This socket brings 24 V into a motor's brake through the flat top of its housing, and must seal to IP65 when plugged; x runs to the motor's rear, y across, z up from that face. The housing has a window of 12.1 × 13.5 mm in x and y at the face, narrowing inward by 2° a side, and M2.5 threads at (4, 11.5) and (−4, −11.5); a gasket 15.2 × 17 mm and 1 mm thick lies round the window and wants a quarter of squeeze. A second flat seal, 1 mm thick and 15.3 mm wide in y, is glued on top of the socket's base round the contacts, and closes the joint to the plug. The plug brings four fingers onto 1 mm pins on a 5.3 mm square, the two at negative x with both rear corners cut by 0.9 mm, and two M2 screws at (−4, 11.5) and (4, −11.5). A 200 V plug of the same size, with uncut fingers at negative y, must not enter; height is limited to 12 mm, and 20,000 are needed a year.

The part insulates, seals and keys at once, so it is moulded in flame-retardant PBT with 30 % glass, round its four pins.

A recess 0.75 mm deep takes the 1 mm gasket, and the rim round it seats on the housing as a hard stop, so the squeeze is 25 % however tight the screws are. The contact block sinks 1.5 mm through the window: its 5.5 mm cavities and 2 mm floor then need only 6 mm above the face.

The two cavities at negative x have matching cut corners. The 200 V plug has an uncut finger on that side whichever way it is turned, and stops there.

A block at each end rises to 8 mm; the flat between them, 15.5 mm wide, takes the plug's seal. On one diagonal it has wells for the M2.5 heads, on the other 3 mm holes for M2 inserts. Slots from below core the blocks between the screws, to avoid thick plastic.

The model, in FreeCAD:

```python
"""Brake socket."""

import math
import FreeCAD as App
import Part
from FreeCAD import Vector

CLEAR = {2: 2.4, 2.5: 2.9, 3: 3.4}
GASKET_GAP = 0.75
SOCKET_W, SOCKET_SCREW_X, SOCKET_SCREW_Y = 32, 4, 11.5
BRAKE_BASE_L, BRAKE_BASE_T, BRAKE_BASE_R, BRAKE_H, BRAKE_NOSE_H = 17.2, 2.3, 4.2, 8, 6
BLOCK_L = 15.8
BLOCK_W = 7.5
BRAKE_BLOCK_R = 3.4
NOSE_L, NOSE_W, NOSE_R, CAVITY, CAVITY_PITCH, CAVITY_KEY = 11.4, 12.8, 0.8, 3.7, 5.3, 0.9
CAVITY_DEPTH = 5.5
FLOOR_T = 2
SCREW_WELL_D, SCREW_WELL_DEPTH, INSERT_WELL_D, INSERT_SUNK = 5.5, 2.4, 3.8, 0.4
INSERT_D, INSERT_L = 3, 4
GASKET_L, GASKET_W, GASKET_ROOM = 15.2, 17, 0.6
PIN_D, PIN_L, PIN_COLLAR_D, PIN_COLLAR_T, PIN_TAIL = 1, 6.6, 1.7, 0.6, 2.4
DRAFT = 1


def four(x, y):
    return [(x, y), (-x, y), (-x, -y), (x, -y)]


def rounded(length, width, radius):
    """The corners of a rounded rectangle."""
    return [(x, y, radius) for x, y in four(length / 2, width / 2)]


def outline(corners, z=0, inset=0):
    """A convex polygon through corners (x, y) or (x, y, radius), moved in by inset."""
    if sum(a[0] * b[1] - a[1] * b[0] for a, b in zip(corners, corners[1:] + corners[:1])) < 0:
        corners = corners[::-1]
    spots = []
    for before, corner, after in zip(corners[-1:] + corners[:-1], corners, corners[1:] + corners[:1]):
        point = Vector(corner[0], corner[1], z)
        u = (point - Vector(before[0], before[1], z)).normalize()
        v = (Vector(after[0], after[1], z) - point).normalize()
        n, m = Vector(-u.y, u.x, 0), Vector(-v.y, v.x, 0)  # inward normals of the two sides
        radius = corner[2] - inset if len(corner) > 2 else 0
        centre = point + (n + m) * ((inset + radius) / (1 + n.dot(m)))
        if radius > 0:
            spots.append([centre - n * radius, centre - (n + m).normalize() * radius, centre - m * radius])
        else:
            spots.append([centre])
    edges = []
    for spot, following in zip(spots, spots[1:] + spots[:1]):
        if len(spot) == 3:
            edges.append(Part.Arc(*spot).toShape())
        edges.append(Part.LineSegment(spot[-1], following[0]).toShape())
    return Part.Wire(edges)


def drafted(corners, z, height):
    """A prism from z, up or down, that narrows by the draft."""
    inset = abs(height) * math.tan(math.radians(DRAFT))
    return Part.makeLoft([outline(corners, z), outline(corners, z + height, inset)], True, True)


def slot(y, z, length, radius):
    """A slot along y; length is between the centres of its ends."""
    low, high = y - length / 2, y + length / 2
    return Part.Wire([
        Part.Arc(Vector(radius, high, z), Vector(0, high + radius, z), Vector(-radius, high, z)).toShape(),
        Part.LineSegment(Vector(-radius, high, z), Vector(-radius, low, z)).toShape(),
        Part.Arc(Vector(-radius, low, z), Vector(0, low - radius, z), Vector(radius, low, z)).toShape(),
        Part.LineSegment(Vector(radius, low, z), Vector(radius, high, z)).toShape(),
    ])


BRAKE_SCREW_SPOTS = [(SOCKET_SCREW_X, SOCKET_SCREW_Y), (-SOCKET_SCREW_X, -SOCKET_SCREW_Y)]
PLUG_SCREW_SPOTS = [(-x, y) for x, y in BRAKE_SCREW_SPOTS]
CAVITY_SPOTS = four(CAVITY_PITCH / 2, CAVITY_PITCH / 2)
NOSE_H = CAVITY_DEPTH + FLOOR_T
COLLAR_FROM = (FLOOR_T - PIN_COLLAR_T) / 2


def make_contact_pin():
    shank = Part.makeCylinder(PIN_D / 2, PIN_TAIL + PIN_L - 0.4, Vector(0, 0, -PIN_TAIL))
    collar = Part.makeCylinder(PIN_COLLAR_D / 2, PIN_COLLAR_T, Vector(0, 0, COLLAR_FROM))
    tip = Part.makeCone(PIN_D / 2, PIN_D / 4, 0.4, Vector(0, 0, PIN_L - 0.4))
    return shank.multiFuse([collar, tip]).removeSplitter()


def contact_pins(spots, z):
    """The pins of a socket whose floor begins at z."""
    pin = make_contact_pin()
    return [pin.translated(Vector(x, y, z)) for x, y in spots]


def cavities(top, keyed):
    """Four contact cavities under z = top; those at the keyed spots have cut corners."""
    a, k = CAVITY / 2, CAVITY_KEY
    cut = []
    for x, y in CAVITY_SPOTS:
        if (x, y) in keyed:
            corners = [(-a, -a), (a - k, -a), (a, k - a), (a, a - k), (a - k, a), (-a, a)]
        else:
            corners = four(a, a)
        cut.append(drafted([(x + cx, y + cy) for cx, cy in corners], top, -CAVITY_DEPTH))
    return cut + contact_pins(CAVITY_SPOTS, top - NOSE_H)


def socket_body(length, thickness, corner, height, block_corner, inner_corner):
    """A base with a block at each end."""
    near, far, end = SOCKET_SCREW_Y - BLOCK_W / 2, SOCKET_SCREW_Y + BLOCK_W / 2, BLOCK_L / 2
    base = drafted(rounded(length, SOCKET_W, corner), 0, thickness)
    blocks = []
    for way in (1, -1):
        block = [(-end, way * near, inner_corner), (end, way * near, inner_corner), (end, way * far, block_corner), (-end, way * far, block_corner)]
        blocks.append(drafted(block, thickness, height - thickness))
    body = base.multiFuse(blocks).removeSplitter()
    return body.makeFillet(0.3, [e for e in body.Edges if e.CenterOfMass.z > height - 1e-3])


socket = socket_body(BRAKE_BASE_L, BRAKE_BASE_T, BRAKE_BASE_R, BRAKE_H, BRAKE_BLOCK_R, 0.5)

# the gasket's recess
recess = Part.Face(outline(rounded(GASKET_L + GASKET_ROOM, GASKET_W + GASKET_ROOM, 1.5)))
socket = socket.cut(recess.extrude(Vector(0, 0, GASKET_GAP)))

nose = rounded(NOSE_L, NOSE_W, NOSE_R)
socket = socket.multiFuse([
    drafted(nose, BRAKE_BASE_T, BRAKE_NOSE_H - BRAKE_BASE_T),
    drafted(nose, GASKET_GAP, BRAKE_NOSE_H - NOSE_H - GASKET_GAP),
]).removeSplitter()

cuts = cavities(BRAKE_NOSE_H, [s for s in CAVITY_SPOTS if s[0] < 0])
for x, y in BRAKE_SCREW_SPOTS:
    cuts.append(Part.makeCylinder(SCREW_WELL_D / 2, SCREW_WELL_DEPTH, Vector(x, y, BRAKE_H - SCREW_WELL_DEPTH)))
    cuts.append(Part.makeCone(CLEAR[2.5] / 2 - 0.1, CLEAR[2.5] / 2 + 0.05, BRAKE_H, Vector(x, y, 0)))
for x, y in PLUG_SCREW_SPOTS:
    cuts.append(Part.makeCylinder(INSERT_WELL_D / 2, INSERT_SUNK, Vector(x, y, BRAKE_H - INSERT_SUNK)))
    depth = INSERT_SUNK + INSERT_L + 1
    cuts.append(Part.makeCylinder(INSERT_D / 2, depth, Vector(x, y, BRAKE_H - depth)))

# coring
core_h = BRAKE_H - SCREW_WELL_DEPTH - 1
for y in (SOCKET_SCREW_Y, -SOCKET_SCREW_Y):
    cuts.append(Part.makeLoft([slot(y, 0, 2, 1), slot(y, core_h, 2, 1 - core_h * math.tan(math.radians(DRAFT)))], True, True))

for tool in cuts:
    socket = socket.cut(tool)

result = socket.removeSplitter()
Part.show(result)
```
